A 310 mm fan hangs from a shallow sheet tray by a bracket with two feet. The tray's floor is too limp alone, so each foot needs backing from the other face.
- Tray floor: 2 mm aluminium 5052, flat over 342 mm of its height.
- Bracket foot: two M5 screws 44 mm apart, one above the other, centred on the tray's height. They pass through the tray and this part, and are tightened from this part's side.
- On the right-hand foot only, an M5 screw for a pipe clip passes 115 mm above the centre and 1 mm to the right of the screw line.
- The motor weighs 4.2 kg and turns at 2600 rpm (43 Hz). The mounting must not resonate there.
- Room: filter posts 27 mm inboard of the screw line; filter 43 mm in front of the tray floor, with air flowing between.
- Outdoor air, damp.
- 800 a year.

Stiffness is the whole task here: the fan must not ring at its own 43 Hz. A channel 36 mm wide and 20 mm high, in 2 mm sheet, has a second moment of about 5500 mm⁴. The same width of flat tray floor has 36 × 2³ / 12 = 24 mm⁴. I estimate that the fan then rings below 30 Hz and above 60 Hz, which a test must confirm.

The channel lies on its web, with its legs toward the filter. At 20 mm high it leaves 23 mm for the air, and its edge stays 9 mm from the filter posts. Its length of 340 mm stops 1 mm short of the tray's bends at either end.

It is 5052 like the tray, so the two can be spot-welded and then coated together. Laser cutting and folding suit the short length.

Three 6 mm holes pass the M5 screws. One piece serves both feet, and the clip's hole stays unused on the left.

The part in OpenSCAD (millimetres):

```openscad
// Fan stiffener. Behind a foot of the ambient fan's bracket: the fan then rings under 30 and over 60 Hz, and runs at 43
// It is drawn lying down: x points up the tray and z toward the filter, from midway between the foot's two screws

$fn = 96;
eps = 0.01;

BOTH = [-1, 1];
M5_CLEAR = 6;
CHANNEL = [36, 20];
HOT_JOINT = [205, -305, 705];
P_CLIP_REACH = 13;
RISER_CLIP_Z = 610;
AMBIENT_D = 310;
AMBIENT_PANEL = 2;
AMBIENT_Z = 495;
FAN_PANEL_HEIGHT = 350;
STRAP_CLEAR = 18;
STRAP_FOOT = 28;
STRAP_SCREWS = 44;
STRAP_EDGE = 10;

strap_span = AMBIENT_D + 2 * (STRAP_CLEAR + STRAP_FOOT - STRAP_EDGE);

// The riser's clip, along and across the stiffener
RISER_SEAT = [RISER_CLIP_Z - AMBIENT_Z, strap_span / 2 - (HOT_JOINT[0] - P_CLIP_REACH)];

// A rectangle that stands on y = 0, with its two lower corners rounded
module trough(wide, high, r) {
    hull() {
        for (s = BOTH)
            translate([s * (wide / 2 - r), r])
                circle(r);
        translate([-wide / 2, r])
            square([wide, high - r]);
    }
}

// The section of a sheet, bent at an inner radius of t
module section(wide, high, t) {
    difference() {
        trough(wide, high, 2 * t);
        translate([0, t])
            trough(wide - 2 * t, high - t + eps, t);
    }
}

// A stiffener along x, which is spot-welded on by its web
module channel(length, t) {
    rotate([90, 0, 90])
        linear_extrude(length, center = true)
            section(CHANNEL[0], CHANNEL[1], t);
}

module stiffener() {
    difference() {
        channel(FAN_PANEL_HEIGHT - 10, AMBIENT_PANEL);
        for (at = [for (s = BOTH) [s * STRAP_SCREWS / 2, 0], RISER_SEAT])
            translate([at[0], at[1], -eps])
                cylinder(h = AMBIENT_PANEL + 2 * eps, d = M5_CLEAR);
    }
}

stiffener();
```
